- Keeps the inner rings of two ball bearings apart on a pinion shaft and passes the clamping force from one to the other.
- Shaft: 20 mm ground diameter, turning at up to 450 rpm.
- Bearings 6004: inner ring 27 mm over its shoulder, seals outside that.
- The outer rings stand 56 mm apart, kept there by circlips between them.
- Clamping force about 3 kN, from a screw in the shaft's end.
- Enclosed between sealed bearings; 120 a year.

Length is what matters here. The outer rings stand 56 mm apart, so the spacer is 56 mm long: shorter, and the end screw would pull the inner rings together and load the balls sideways; longer, and the shaft would have end play. Both faces must be parallel, so I turn and drill it from S235 bar and face it to length, then black it.

The outside is 25 mm. That stays 1 mm inside the inner ring's 27 mm shoulder all round, so the spacer can't rub on a seal. The bore is 20.5 mm, which slides over the ground shaft without scoring it and leaves the faces free to seat squarely. The remaining wall of 2.25 mm has 161 mm² of section; 3 kN presses it with 19 MPa, so mild steel needs no hardening.

CAD program (OpenSCAD, mm):

```openscad
// Bearing spacer.

$fn = 96;

SHAFT_D = 20;
BEARING_W = 12;
BEARING_Z = [-20, 48];

outside = 25;
bore = SHAFT_D + 0.5;
height = BEARING_Z[1] - BEARING_Z[0] - BEARING_W;
eps = 0.01;

// A cylinder on the z axis.
module rod(d, z0, z1) {
    translate([0, 0, min(z0, z1)])
        cylinder(d = d, h = abs(z1 - z0));
}

difference() {
    rod(outside, 0, height);
    rod(bore, -eps, height + eps);
}
```
